- Carries an end stop on the front of a gantry's bridge. It must come off, because guide blocks are slid onto their rail through the same space, and return to its exact place.
- Datum: the plane of the stop's struck face is x = 0, with +x the way the blow pushes. z = 0 is the seat on the bridge.
- Seat: M10 threads at x = −32, y = ±22; two 10 mm dowels at x = −14, y = ±10, standing 12 mm proud.
- Stop: a steel upright 70 mm wide that fills x = 0 to 20 and is joined for good.
- Room in y: ±40 mm, between a rail strip and a gear rack.
- Blow: 16 kN toward +x, acting at z = 52.
- 80 pieces a year.

The blow does two things, and separate fasteners take each. Two dowels carry the push: 8 kN each, 102 MPa in shear. Two screws hold down the side that tries to lift.

The foot tips about its far edge at x = 26, which is 58 mm from the screws. They pull 16 x 52 / 58 = 14.3 kN, about 7 kN each, well within an M10. Screws closer to the upright would pull harder.

That pull bends the foot where the upright begins: 14,300 x 32 / (70 x 15² / 6) = 174 MPa. S235 bears this at 15 mm; at 12 mm it would yield.

The plate is laser-cut to 72 x 70 mm, which fits the gap in y and leaves 6 mm behind the upright for its weld. Welding distorts the plate, so the 11 mm screw holes are drilled and the dowel holes reamed afterwards.

CAD program (FreeCAD, mm):

```python
"""Y stop foot."""

import FreeCAD as App
import Part
from FreeCAD import Vector

M10_CLEAR = 11
DOWEL_SIZE = 10
LEAD_IN = 0.5


def grid(xs, ys):
    return [(x, y) for x in xs for y in ys]


def pair(distance, middle=0):
    return [middle - distance / 2, middle + distance / 2]


Y_STOP_W = 70
Y_FOOT_FROM = -46
Y_FOOT_TO = 26
Y_FOOT_T = 15
Y_STOP_SCREWS, Y_STOP_DOWELS = grid([-32], pair(44)), grid([-14], pair(20))  # the dowels take the blow, the screws its prying


def drill(piece):
    """Cuts hole patterns into the part being built."""
    cutters = []
    for x, y in Y_STOP_SCREWS:
        cutters.append(Part.makeCylinder(M10_CLEAR / 2, Y_FOOT_T, Vector(x, y, 0)))
    radius = DOWEL_SIZE / 2
    for x, y in Y_STOP_DOWELS:
        # reamed from the plate's underside, with the lead-in there
        cutters.append(Part.makeCylinder(radius, Y_FOOT_T, Vector(x, y, 0)))
        cutters.append(Part.makeCone(radius + LEAD_IN, radius, LEAD_IN, Vector(x, y, 0)))
    for cutter in cutters:
        piece = piece.cut(cutter)
    return piece


thickness = Y_FOOT_T
radius = 2

piece = Part.makeBox(Y_FOOT_TO - Y_FOOT_FROM, Y_STOP_W, thickness, Vector(Y_FOOT_FROM, -Y_STOP_W / 2, 0))
corners = [e for e in piece.Edges if abs(e.BoundBox.ZLength - thickness) < 0.01]
piece = piece.makeFillet(radius, corners)

result = drill(piece).removeSplitter()
Part.show(result)
```
